Design the fixed axle for a plastic guide roller in a telescopic mast. The roller is 65.6 or 70.6 mm across and 35.5 mm wide, with a 25 mm bore, and must be kept from coming off. The axle stands on a 1 mm shim washer, 30 mm across, over a seat that has either an M10 thread 15 mm deep or a plain M10 hole through a 6 mm wall. The floor of a moving track passes 47 mm from the washer's face, and nothing may touch it. Sideways load reaches about 1.2 kN at some 40 turns a minute, in wet air with little care. Yearly need: 240.

The roller turns straight on the axle, so the axle is the bearing. Phosphor bronze does not rust in wet air, and the pressure is only 1200/(25 × 35.5) = 1.4 MPa. Turned to 24.85 mm, it leaves 0.15 mm of running play in the bore.

A head of 38 × 5 mm keeps the roller on. Under it there are 36 mm for a 35.5 mm roller, so it cannot be pinched. The whole pin is 41 mm long and stays 6 mm off the track's floor.

An M10 × 45 cap screw passes through an 11 mm bore. Its 10 mm head sinks into an 18 mm recess, 11 mm deep, which still leaves 3.4 mm of wall. That depth also puts 14 mm of screw into the threaded seat. All of it is round, so it comes off the lathe from bar.

The model, in CadQuery:

```python
"""Roller pin. Its head keeps the roller on and stays clear of the track's floor."""

import cadquery as cq

CLEAR = {3: 3.4, 4: 4.5, 5: 5.5, 6: 6.6, 8: 9, 10: 11, 12: 13.5}  # ISO 273 clearance holes
EDGE = 0.5  # lead-in chamfer and edge break
PIN_L, PIN_D, PIN_HEAD_D, PIN_HEAD_H, PIN_SINK_D, PIN_SINK_H = 41, 24.85, 38, 5, 18, 11

pin = (
    cq.Workplane("XY")
    .circle(PIN_D / 2)
    .extrude(PIN_L - PIN_HEAD_H)
    .faces("<Z")
    .edges()
    .chamfer(EDGE)
    .faces(">Z")
    .workplane()
    .circle(PIN_HEAD_D / 2)
    .extrude(PIN_HEAD_H)
    .faces(">Z")
    .edges()
    .chamfer(2)
    .faces(">Z")
    .workplane()
    .cboreHole(CLEAR[10], PIN_SINK_D, PIN_SINK_H)
    .faces(">Z")
    .edges(cq.selectors.RadiusNthSelector(0))
    .chamfer(EDGE)
)

result = pin
```
